Crumbs and hair from a café runway must stay out of a robot's wheel bearing, and this part closes the outer face of the bearing's block; 60 are needed a year. Measured from the axle's line, the block's face reaches 25 mm to each side, 23 up and 17 down. The bearing lies flush in it, with an outer ring of 26 mm and an inner ring of 15.1 that turns with a 14 mm axle shoulder. Four M4 cap screws at 45° on a 35 mm circle run through block and part into the gearbox. The part also holds the outer ring in against about 100 N of side thrust. The wheel's hub comes within 5.5 mm of the face, but is recessed 10 mm deeper between diameters 26 and 76.

The part has to keep dirt out and hold a ring. A flat plate holds the ring, but by itself stops only the coarser crumbs. It is laser cut from 2 mm 5052-H32, which leaves 3.5 mm to the wheel's hub. The 4 mm screw heads reach 0.5 mm into the hub's recess.

The middle hole is 16 mm. It clears the axle's shoulder by 1 mm all round and the turning inner ring by 0.45 mm, yet the plate still overlaps the outer ring and keeps it in its seat. A smaller hole would soon rub on the inner ring. Hair and crumbs under 1 mm still pass the gap round the shoulder, and would get into an open bearing. The designer of the axle and its bearings is therefore asked for a 6000-2RS, which has a rubber seal on each side to stop them. It measures 10 x 26 x 8 mm, the same as an open 6000, so the block and this plate suit it as they are.

The outline is a 34 mm square with 4 mm corners. Its half width of 17 mm ends level with the block's lower edge, and leaves just over 1 mm outside the screw heads. The four 4.5 mm holes use the gearbox's own screws, so the shield needs none of its own.

The model, in OpenSCAD:

```openscad
// Shield.

$fn = 96;

CLEAR_4 = 4.5;  // clearance hole
GEARBOX_PCD = 35;
SHIELD_W = 34;
SHIELD_T = 2;
CORNER_R = 4;
BORE_R = 8;
eps = 0.01;

// Children on a bolt circle.
module bolt_circle(diameter, count = 4, start = 45) {
    for (k = [0 : count - 1])
        rotate([0, 0, start + 360 * k / count])
            translate([diameter / 2, 0, 0])
                children();
}

module shield() {
    difference() {
        linear_extrude(height = SHIELD_T)
            offset(r = CORNER_R)
                square(SHIELD_W - 2 * CORNER_R, center = true);
        translate([0, 0, -eps])
            cylinder(r = BORE_R, h = SHIELD_T + 2 * eps);
        bolt_circle(GEARBOX_PCD)
            translate([0, 0, -eps])
                cylinder(d = CLEAR_4, h = SHIELD_T + 2 * eps);
    }
}

shield();
```
